Two swinging rockers carry the wheels of a 295 kg vehicle, one on each side, and a single cross axle holds both. Measure from the vehicle's middle. The axle is held in two upright steel plates, 6 mm thick, centred at 140 mm on each side, and does not turn. The plates are structural steel and their holes will be cut to suit you.

Each rocker turns on a bronze bush of 25 mm bore and 40 mm length, centred at 261 mm. It swings only 1.5° each way. A washer 3 mm thick, with one M8x20 screw, keeps it on.

Allow 5 kN upward at each bush: half the laden weight, doubled for bumps. The drive wheel's middle stands 39 mm outside the bush's, and the rocker's castor can swing its wheel 35 mm outward, so take this load as far as 39 mm outside the bush's middle. The place is dry and indoors. Quantity: 200 a year.

The load acts up to 118 + 39 = 157 mm outside the plate's outer face, so the axle is thickest there. A 30 mm bar sees 5,000 x 157 / 2,651 = 296 MPa, under the 345 MPa at which S355 of this thickness yields. At 25 mm throughout it would be 512 MPa, over the yield of S355. So I take 30 mm bright bar in S355, which also welds to the plates, and turn only the ends down for the bushes.

Each journal is 24.88 mm in diameter, which gives 0.12 mm of play in the bush. It is 40.3 mm long, so the washer clamps on the axle's end and the rocker keeps 0.3 mm of side play. At the journal's root the lever is only 20 + 39 = 59 mm and the stress 195 MPa.

The shoulder where the bar steps down stops the rocker inward. Both ends are tapped M8, deep enough for the 17 mm of screw that passes the washer. The whole axle is 562.6 mm long.

The part in CadQuery (millimetres):

```python
"""Rocker axle. It lies along z here, with the vehicle's middle at z = 0."""

import math
import cadquery as cq

ROCKER_Y = 261
AXLE_D = 30
JOURNAL_D = 25
BOSS_L = 40
PITCH = {8: 1.25}
DRILL_POINT = math.tan(math.radians(20))


def tapped(end, m, depth):
    """Blind, from the end down, for a screw that goes in so far."""
    thread = round(depth + 1.5 * PITCH[m] + 0.3, 1)
    core = round((m - PITCH[m]) * 20 + 0.4) / 20
    drilled = thread + 1.5 * PITCH[m] + 0.2
    return (
        cq.Workplane("XZ")
        .polyline([
            (0, end),
            (m / 2, end),
            (m / 2, end - thread),
            (core / 2, end - thread),
            (core / 2, end - drilled),
            (0, end - drilled - core / 2 * DRILL_POINT),
        ])
        .close()
        .revolve(360, (0, 0), (0, 1))
    )


AXLE_HALF = ROCKER_Y + BOSS_L / 2 + 0.3

journals = (
    cq.Workplane("XY")
    .cylinder(2 * AXLE_HALF, JOURNAL_D / 2 - 0.06)
    .faces("|Z").edges().chamfer(1)
)
axle = (
    cq.Workplane("XY")
    .cylinder(2 * (AXLE_HALF - BOSS_L - 0.3), AXLE_D / 2)
    .faces("|Z").edges().chamfer(0.3)
    .union(journals)
)

hole = tapped(AXLE_HALF, 8, 18)
result = axle.cut(hole).cut(hole.mirror("XY"))
```
